Turning a knob on the binocular tube moves a yoke up and down, and the yoke swings both eyepieces apart or together. Design the spindle between knob and yoke.

Heights are from the top face of the aluminium tube head.
- Yoke: anodised aluminium, 13 high, M6 thread. Its top travels from 11.45 to 2.15 below the datum. The window it runs in ends 24.45 below.
- Tube head: 6.1 mm clearance bore from the datum down to the window.
- Roof plate: 6 thick on the datum, with a pocket 10.5 across and 2.1 deep underneath and a 6.1 mm bore above it.
- Knob: 6.0 mm bore, 7.8 deep, starting 6.2 above the datum.

The setting must stay when the hand leaves the knob. Finger torque only; 300 a year.

A plain M6 thread does both jobs. With 1 mm pitch the yoke's 9.3 mm of travel takes a little over nine turns, which is fine enough for setting the eyes. The lead angle is about 3.4°, so the yoke cannot drive the spindle back.

I turn it from brass C360, which cuts cleanly and runs well in the aluminium yoke.

A collar 10 mm across and 2 mm thick sits in the roof's 2.1 mm pocket. The roof and the tube head hold it between them with 0.1 mm of play, so no clip is needed. Below the collar, the spindle reaches 23.95 mm down, 0.5 mm short of the window's end, and the yoke stays on the thread over its whole travel.

Above the collar the shank is 6.05 mm. That turns freely in the roof's bore and is a press fit in the knob. It ends 14 mm up, level with the bottom of the knob's hole.

CAD program (FreeCAD, mm):

```python
"""Eye spindle. z = 0 under its collar."""

import math
import FreeCAD as App
import Part
from FreeCAD import Vector

HEAD_TILT = 14
YOKE_TRAVEL = (-4.1, 5.2)
TUBE_ANGLE = 29
STEREO = 22
KNUCKLE_OUT = 30
ARM = 60
EYE_ARM = 32
HEAD_CROWN = 35
ROOF_T = 6
BARREL_PIN = (-10, 21.5)
EYES = 64


def polar(r, angle):
    return r * math.cos(math.radians(angle)), r * math.sin(math.radians(angle))


def chamfered_rod(diameter, z0, z1, chamfer_z, size):
    """A rod about z from z0 to z1, chamfered around its end at chamfer_z."""
    rod = Part.makeCylinder(diameter / 2, z1 - z0, Vector(0, 0, z0))
    rim = [e for e in rod.Edges if abs(e.CenterOfMass.z - chamfer_z) < 1e-4]
    return rod.makeChamfer(size, rim)


STUB_ANGLE = TUBE_ANGLE - HEAD_TILT
ARM_RISE = STUB_ANGLE / 2
KNUCKLE = polar(KNUCKLE_OUT, STUB_ANGLE)
FOLD = (KNUCKLE[0] + polar(ARM, ARM_RISE)[0], KNUCKLE[1] + polar(ARM, ARM_RISE)[1])
TUBE_TOP = FOLD[1] + HEAD_CROWN
EYE_ANGLE = math.degrees(math.acos((EYES - STEREO) / 2 / EYE_ARM))
PIN_Z = App.Rotation(Vector(0, 0, 1), -EYE_ANGLE).multVec(Vector(*BARREL_PIN, 0)).y + FOLD[1]
YOKE_Z = PIN_Z - 7
SPINDLE_END = YOKE_Z + YOKE_TRAVEL[0] + 0.5 - TUBE_TOP

spindle = chamfered_rod(6, SPINDLE_END, 0, SPINDLE_END, 0.6)
collar = Part.makeCylinder(10 / 2, 2)
stub = chamfered_rod(6.05, 2, ROOF_T + 8, ROOF_T + 8, 0.5)

result = collar.multiFuse([spindle, stub]).removeSplitter()
Part.show(result)
```
